Hold a depth camera so that a robot sees the floor ahead of it. Origin: tower axis, underside of the 4 mm roof plate; y forward, z up, millimetres.

- The roof plate has 3.4 mm holes at (±20, 160) for M3 × 8 screws from above. Nobody can hold a nut below.
- Camera: 90 × 25 × 25, 75 g. The middle of its back sits at y 163, z −34. It looks forward and 25° down through a window. Two M3 threads in its back, 45 apart on the long centre line, go 6 deep. A USB plug enters its lower long side.
- Two frame posts leave a space from x −48 to 48.

The aim must survive lift sills and knocks. Indoors, out of sight. 3,000 off each year.

One fold gives both faces: a flange under the roof plate and a leaning back plate for the camera. I laser-cut it from 3 mm galvanised steel and bend it, so the 25 degree aim is set by the press and needs no adjustment.

The thickness comes from the screws. M3 threads tapped straight into the flange get six turns, so the bracket is fixed from above without nuts. It also makes the plate very stiff for a 75 g camera.

The flange turns back toward the tower's axis, over the camera's back, which brings its holes to y 160. The back plate has two 3.4 mm clearance holes 45 mm apart, for screws driven from behind. It ends 2 mm short of the camera's lower edge, which leaves the USB plug free. At 64 mm wide it passes between the posts with 16 mm on each side. The bend has a 3 mm inner radius.

The model, in FreeCAD:

```python
"""Camera bracket. Heights count from the floor here: the underside of the roof plate, the brief's z 0, lies at z 868."""

import math
import FreeCAD as App
import Part
from FreeCAD import Vector

CLEAR = {3: 3.4, 4: 4.5, 5: 5.5, 6: 6.6}  # ISO 273 clearance holes
ROOF_Z = 868
RAIL_T = 3
CAMERA = (90, 25, 25)
CAMERA_HOLES = 45
EYE_BACK, EYE_DIP, EYE_BRACKET_W, EYE_SCREWS = (163, 834), 25, 64, [(-20, 160), (20, 160)]
EYE_SEAT = App.Placement(Vector(0, *EYE_BACK), App.Rotation(Vector(1, 0, 0), -90 - EYE_DIP))
EYE_LOW = EYE_SEAT.multVec(Vector(0, CAMERA[1] / 2 - 2, -RAIL_T / 2))
EYE_FOLD = [(EYE_LOW.y, EYE_LOW.z), (EYE_LOW.y + (ROOF_Z - RAIL_T / 2 - EYE_LOW.z) * math.tan(math.radians(EYE_DIP)), ROOF_Z - RAIL_T / 2), (EYE_SCREWS[0][1] - 7, ROOF_Z - RAIL_T / 2)]


def folded(line, t, width):
    """A sheet that is folded along a middle line, with an inner radius of one thickness."""
    points = [Vector(0, y, z) for y, z in line]
    ways = [(b - a).normalize() for a, b in zip(points, points[1:])]
    pairs = list(zip([ways[0], *ways], [*ways, ways[-1]]))
    lefts = [Vector(1, 0, 0).cross(a + b) * (t / 2 / (1 + a.dot(b))) for a, b in pairs]
    outline = [p - n for p, n in zip(points, lefts)] + [p + n for p, n in zip(points, lefts)][::-1]
    section = Part.Face(Part.makePolygon(outline + outline[:1]))
    section.translate(Vector(-width / 2, 0, 0))
    sheet = section.extrude(Vector(width, 0, 0))
    for p, n, (a, b) in list(zip(points, lefts, pairs))[1:-1]:
        inward = n * math.copysign(1, a.cross(b).x)
        for corner, radius in ((p + inward, t), (p - inward, 2 * t)):
            edge = min(sheet.Edges, key=lambda e: e.CenterOfMass.distanceToPoint(corner))
            sheet = sheet.makeFillet(radius, [edge])
    return sheet


bracket = folded(EYE_FOLD, RAIL_T, EYE_BRACKET_W)
holes = [Part.makeCylinder(1.5, RAIL_T, Vector(x, y, ROOF_Z), Vector(0, 0, -1)) for x, y in EYE_SCREWS]
for x in (-CAMERA_HOLES / 2, CAMERA_HOLES / 2):
    holes.append(Part.makeCylinder(CLEAR[3] / 2, RAIL_T, EYE_SEAT.multVec(Vector(x, 0, 0)), EYE_SEAT.Rotation.multVec(Vector(0, 0, -1))))

result = bracket.cut(holes)
Part.show(result)
```
